About halfway between the end wheels of a mower's track, a free-running wheel keeps the lower run flat and takes the blow when the machine crosses a kerb, 1,600 N upward. Its axle lies 60 mm above the track's inner face and carries two sealed 6204 bearings (20 × 47 × 14) with 8 mm between them, centred on the track; rows of guide lugs 20 mm high leave a lane 32 mm wide, and the cheeks that hold the axle are 92 mm apart. It turns at about 130 rpm in mud, grit and water, and 1,000 are needed a year.

The wheel needs a thick rim and a thick hub with little between them. At 1,000 a year that suits sand casting better than turning from a solid disc. Ductile iron stands the kerb's knock.

The tread has a radius of 60 and is 28 wide, so it runs in the lane with 2 mm at each side. The hub is 46 wide, wider than the lane, so it must pass over the lugs. With a radius of 33 at most it clears them by 7. A 10 mm web joins rim and hub, with cast flanks drafted and corners of 4.

Both bearings sit in one bore of 46.98, turned in one set-up so that they line up. A shoulder with a 41 bore stops them at one end and a circlip in a 49.5 groove at the other. The hub's wall is still 7 mm thick at the groove. The bore is masked when the wheel is powder coated.

The part in OpenSCAD (millimetres):

```openscad
// Roller. The axle lies along z, with the wheel's middle at the origin and the circlip toward +z.

$fn = 180;

LEAD_IN = 0.5;  // half the chamfer at the mouth of the bearings' bore
ROLLER_R = 60;
RIM_W = 28;
RIM_DEPTH = 14;
WEB = 10;
HUB_D = 64;
HUB_W = 46;
DRAFT = 2;  // mm of taper on the rim's cast flanks, and half as much on the hub's
BEARING_D = 47;
BEARING_W = 14;
BEARING_GAP = 8;
BEARING_SEAT = BEARING_D - 0.02;
SEAT_SHOULDER = 41;
BEARING_FACE = BEARING_GAP / 2 + BEARING_W;
CIRCLIP_GROOVE = 49.5;
CIRCLIP_GROOVE_W = 1.85;
WEB_FILLET = 4;
eps = 0.01;

// Half section of a wheel with drafted flanks.
module wheel_blank(radius) {
    hub = HUB_D / 2;
    rim = radius - RIM_DEPTH;
    upper = [
        [radius, RIM_W / 2],
        [rim, RIM_W / 2],
        [rim - DRAFT, WEB / 2],
        [hub + DRAFT / 2, WEB / 2],
        [hub, HUB_W / 2],
        [0, HUB_W / 2]
    ];
    lower = [for (i = [len(upper) - 1 : -1 : 0]) [upper[i][0], -upper[i][1]]];

    offset(r = -WEB_FILLET)
        offset(delta = WEB_FILLET)
            polygon(concat(upper, lower));
}

// Half section of the stepped bore, with its chamfered mouth and circlip groove.
module bore() {
    seat = BEARING_SEAT / 2;
    top = HUB_W / 2;
    lead = 2 * LEAD_IN;

    polygon([
        [-1, -top - 1],
        [SEAT_SHOULDER / 2, -top - 1],
        [SEAT_SHOULDER / 2, -BEARING_FACE],
        [seat, -BEARING_FACE],
        [seat, top - lead],
        [seat + lead + eps, top + eps],
        [-1, top + eps]
    ]);
    translate([0, BEARING_FACE])
        square([CIRCLIP_GROOVE / 2, CIRCLIP_GROOVE_W]);
}

rotate_extrude()
    difference() {
        wheel_blank(ROLLER_R);
        bore();
    }
```
